- Needed: 30,000 a year, one for each therapy glove.
- This piece closes the glove's cuff. It is sewn on at the little finger's side, crosses the palm side of the wrist, and is pressed down on the thumb's side by the wearer's other hand.
- Datum at the cuff's edge: x toward the little finger, y from the back of the hand to the palm, z toward the fingers.
- Seam: along y = 30 on the little finger's side, from z = 0 to 41. That side stands at x = 24 at the cuff and leans outward by 18°, which makes the seam 43 mm long.
- The layer below has its outside at y = 46 on the palm and x = -39 on the thumb's side (at the cuff, leaning outward by 5°), with 16 mm corners.
- A hook strip 1 mm thick lies between. It is sewn to this piece at z = 24 to 41, from x = 4 round to y = 22 on the thumb's side, and needs cloth all round it.
- A strap from the thumb's web ends on this piece's outside, on the palm. Its hook patch, 27 x 14 mm, is pressed on round x = 8, z = 26, and must hold there.
- Load: a snug pull by hand. It must flex and stand sweat.

The flap needs a broad root for the seam and a narrow end that fingers can find and peel. I cut it in one piece from 2 mm foam laminate on a steel-rule die. The laminate's outer face must be a looped knit, or the strap's hooks find no hold.

The root takes the full 43 mm of the seam. The lower edge then sweeps up in wide curves to a tongue about 25 mm wide at its end, from z = 20 to 45. That leaves at least 4 mm of cloth under the hook strip and about 3 mm above it, enough for a stitch row. The tongue's outline begins at x = -10, where the lower edge has reached z = 5.6. The tongue's lower line runs to (70, -6), so it crosses the palm at z = 4.7, under that edge, and the sweep stays whole; run to (70, -3), it would cross at 6.5 and leave a step of 1 mm.

The tongue ends at y = 17, so 5 mm run on past the hooks as a tab to lift. Its corners have 9 mm radii, which still cover the strip's square end and do not catch on a sleeve; the lower round is cut off at z = 20 and ends there in a blunt corner of about 136°. On the palm and the thumb's side the flap is shaped 3 mm outside the layer below: 1 mm for the strip and 2 mm for its own cloth.

CAD program (CadQuery, mm):

```python
"""Outer flap. Lies over the inner flap and the hook patch."""

from math import cos, radians, tan
import cadquery as cq

FAR = 100  # outlines run out to here, clear of the glove
CLOTH = 2
TAPE = 1  # the hook strip
FACES = {"radial": (-39, 5), "ulnar": (24, 18), "palm": (46, 0)}  # place at z = 0 and outward lean
ROUNDS = {"ulnar": 16, "palm": 16}  # toward the next face
CUFF_TOP = 80
CUFF_X = 50
CUFF_H = 40
OUTER_FLAP = ((60, 0), (0, 0, 40), (-36, 20, 20), (-70, 20), (-70, 46), (-20, 46), (CUFF_X, CUFF_H), (60, CUFF_H))
TONGUE, TONGUE_X = ((17, 21, 9), (70, -6), (70, 50), (17, 45, 9)), -10  # its end (y, z) on the thumb's side of this x, where its lower line passes under the flap's edge


def rounded_last(top, lift):
    """The form on which the glove is sewn, rounded beside the palm; "lift" moves the palm and radial faces outward."""
    (radial, radial_lean), (ulnar, ulnar_lean) = FACES["radial"], FACES["ulnar"]

    def radial_x(z):
        return radial - lift / cos(radians(radial_lean)) - z * tan(radians(radial_lean))

    def ulnar_x(z):
        return ulnar + z * tan(radians(ulnar_lean))

    return (
        cq.Workplane("XZ")
        .polyline([(radial_x(-CLOTH), -CLOTH), (ulnar_x(-CLOTH), -CLOTH), (ulnar_x(top), top), (radial_x(top), top)])
        .close()
        .extrude(-(FACES["palm"][0] + lift))
        .faces(">Y")
        .edges("<X or >X")
        .fillet(ROUNDS["palm"] + lift)
    )


def outline(corners, plane="XZ"):
    """A prism through the glove; a third number rounds that corner."""
    prism = cq.Workplane(plane).polyline([corner[:2] for corner in corners]).close().extrude(FAR, both=True)
    for x, y, *radius in corners:
        if radius:
            corner = cq.Plane.named(plane).toWorldCoords((x, y)).toTuple()
            prism = prism.edges(cq.selectors.NearestToPointSelector(corner)).fillet(radius[0])
    return prism


# All beyond the seam at which the flap takes over from the ulnar side of the back
seam = FACES["palm"][0] - ROUNDS["ulnar"]
root = cq.Workplane("XY", origin=(TONGUE_X, seam, 0)).box(FAR, FAR, 2 * FAR, centered=(False, False, True))
finger_side = cq.Workplane("XY", origin=(TONGUE_X, 0, 0)).box(2 * FAR, 4 * FAR, 4 * FAR, centered=(False, True, True))
tongue = outline(TONGUE, "YZ").cut(finger_side)

form = rounded_last(CUFF_TOP, TAPE + CLOTH).intersect(outline(OUTER_FLAP)).intersect(root.union(tongue))

# The radial face, then the palm and its rounds
faces = form.faces("<X").vals() + form.faces().filter(lambda f: f.normalAt().y > 0.1).vals()

# Cloth that lies inside these faces
first, *others = [face.thicken(-CLOTH) for face in faces]
result = cq.Workplane(obj=first.fuse(*others).clean())
```
